The forward position of an air-driven slide is set by a threaded shock absorber, M12 x 1, whose face toward the slide is also the hard stop. This part holds the absorber on the base plate.

Requirements, from the base's top and front edge:
- Absorber axis 26 mm up, parallel to the travel. It is turned by hand to set the stop, then locked by a nut, 18 mm across flats, against the block's front face.
- Landing force about 350 N, toward the front edge.
- Two M6 x 20 screws come up through the base, 8 mm behind its edge and 16 mm to each side of the axis. They reach 14.5 mm above the base.
- A guide rail ends 16 mm behind the edge; the part must stand ahead of it.
- 12 a year, indoors.

The block has to carry a fine thread squarely and not tip when the slide lands. It is milled from 6061.

It is 16 mm thick, which fills the strip between the rail's end and the base's edge. That gives the M12 x 1 thread 16 turns, and a flat front face for the lock nut. The width is 68 mm and the height 36 mm, with 4 mm of metal above the thread. The two upper corners are cut off by 19 mm.

Landing tips the block about its front foot: 350 N x 26 mm = 9.1 N m. The screws stand 8 mm behind that edge, so each takes about 570 N, which is light for an M6. Their threads are 17 mm deep, so the screws can't bottom. At 16 mm to the side they also pass well clear of the absorber's hole.

The model, in OpenSCAD:

```openscad
// Stop block. x = 0 is its rear face, 16 mm behind the base's front edge, and x runs forward; z = 0 is the base's top.
//
// STOP_AT, STOP_SCREWS and STOP_Z are measured from the base's rear edge, centre line and underside.

$fn = 96;
eps = 0.01;

PITCH = [[3, 0.5], [4, 0.7], [5, 0.8], [6, 1]];
POINT = tan(31) / 2;  // length of a 118 degree drill point, per mm of diameter
BASE_L = 450;
BASE_T = 12;
STOP_T = 16;
STOP_W = 68;
STOP_H = 36;
STOP_CHAMFER = 19;
STOP_Z = 38;
STOP_AT = [BASE_L - STOP_T, -46, BASE_T];
STOP_SCREWS = [for (side = [-1, 1]) [STOP_AT.x + STOP_T / 2, STOP_AT.y + side * 16]];
STOP_THREAD = 12;

// A hole from its mouth down, by [diameter, depth] corners.
module round_tool(corners) {
    rotate_extrude()
        polygon(concat(
            [[0, eps], [corners[0][0] / 2, eps]],
            [for (c = corners) [c[0] / 2, -c[1]]]
        ));
}

module tapped(d, depth) {
    pitch = lookup(d, PITCH);
    core = d - pitch;
    pilot = depth + 2.5 * pitch;
    round_tool([[d, depth], [core, depth], [core, pilot], [0, pilot + POINT * core]]);
}

module blank() {
    rotate([90, 0, 90])
        linear_extrude(STOP_T)
            polygon([
                [-STOP_W / 2, 0],
                [STOP_W / 2, 0],
                [STOP_W / 2, STOP_H - STOP_CHAMFER],
                [STOP_W / 2 - STOP_CHAMFER, STOP_H],
                [-STOP_W / 2 + STOP_CHAMFER, STOP_H],
                [-STOP_W / 2, STOP_H - STOP_CHAMFER]
            ]);
}

difference() {
    blank();

    translate([-eps, 0, STOP_Z - STOP_AT.z])
        rotate([0, 90, 0])
            cylinder(d = STOP_THREAD, h = STOP_T + 2 * eps);

    for (p = STOP_SCREWS)
        translate([p.x - STOP_AT.x, p.y - STOP_AT.y, 0])
            rotate([180, 0, 0])
                tapped(6, 17);
}
```
